Design the rear backbone of a rover's frame; two are needed a year. It carries the rear suspension pivot.

Datum: the rear face of the cross beam, which the part butts against. The cross beam is 20 x 20 mm slotted profile, slot 6, at the same level, and is joined by cast corner brackets with M4 slot nuts.

- Below: a 20 mm wide keel touches the underside from 0 to 167 mm, with M5 bolts at 51 and 150 mm.
- Above: 20 mm wide bearers at 51, 219 and 300 mm, each on an M5 bolt. Their undersides are 20 mm above the keel's top.
- Rear end: a pivot plate with its seat at 327 mm. It has a 20.2 mm wide upright channel and a hole for one M5 screw, 10 mm above the keel's top.

The rear wheels push up with 120 N in all, 365 mm from the datum. The hall is dry and dusty.

The 20 mm between keel and bearers, the plate's channel and the slot nuts at the front all suit the frame's own 20 x 20 mm slotted profile. I saw 327 mm of it in 6063-T6, and no other shaping is needed.

Four 5.5 mm holes go straight through at 51, 150, 219 and 300 mm. One bolt can then clamp bearer, spine and keel together at 51 mm.

The worst bending is at the last keel bolt: 120 N x 215 mm = 26 N m. With the hole taken out, the section modulus is about 690 mm³, so the stress is 37 MPa, far below yield.

The profile's 4.2 mm core is tapped M5 for 14 mm at the rear end. That holds the pivot plate without a bracket, and the plate's channel stops it turning. The bar is anodised black.

The model, in build123d:

```python
"""Spine. The cross beam's rear face, the datum, is at x = -115, and x runs to the rear; z = 0 is the bar's middle, 10 mm above the keel's top."""

import math
from build123d import *

STEP = 250
PIVOT_X = -125
M5 = 5.5
BAR, SLOT, SLOT_LIP, SLOT_ROOM, SLOT_DEPTH, CORE, CORE_TAP = 20, 6.2, 1.6, 11, 6.1, 4.2, 14
SPLICE_X = 35
BEARERS_X = (PIVOT_X, -64, 104, 185)
ANGLE_T = 3
PLATE_T = 13
PLATE_GAP = 4
SERVO_W = 36
BEAM_OUT = ANGLE_T + SERVO_W / 2
REAR_BEAM_X = STEP - BEAM_OUT
SPINE_X0 = PIVOT_X + BAR / 2
SPINE_X1 = REAR_BEAM_X - PLATE_GAP - PLATE_T


def profile_outline():
    """Corners of the slotted section, counter-clockwise; the bar's own corners are rounded."""
    h, r, floor = BAR / 2, 1.5, BAR / 2 - SLOT_DEPTH
    half = [(h, SLOT / 2), (h - SLOT_LIP, SLOT / 2), (h - SLOT_LIP, SLOT_ROOM / 2), (floor + 2.7, SLOT_ROOM / 2), (floor, SLOT_ROOM / 2 - 2.7)]
    side = [(x, -y) for x, y in half] + half[::-1] + [(h - r + r * math.cos(math.radians(a)), h - r + r * math.sin(math.radians(a))) for a in (0, 30, 60, 90)]
    return [(c * x - s * y, s * x + c * y) for c, s in ((1, 0), (0, 1), (-1, 0), (0, -1)) for x, y in side]


SPINE_BOLTS = (*BEARERS_X[1:], SPLICE_X)
start = SPINE_X0
end = SPINE_X1
bolts = SPINE_BOLTS
tapped = [SPINE_X1]

with BuildPart() as bar:
    with BuildSketch(Plane.YZ.offset(start)):
        Polygon(*profile_outline(), align=None)
        Circle(CORE / 2, mode=Mode.SUBTRACT)
    extrude(amount=end - start)
    for x in bolts:
        with Locations((x, 0, 0)):
            Cylinder(M5 / 2, BAR, mode=Mode.SUBTRACT)
    for x in tapped:
        with Locations((x, 0, 0)):
            Cylinder(2.5, 2 * CORE_TAP, rotation=(0, 90, 0), mode=Mode.SUBTRACT)

result = bar.part
```
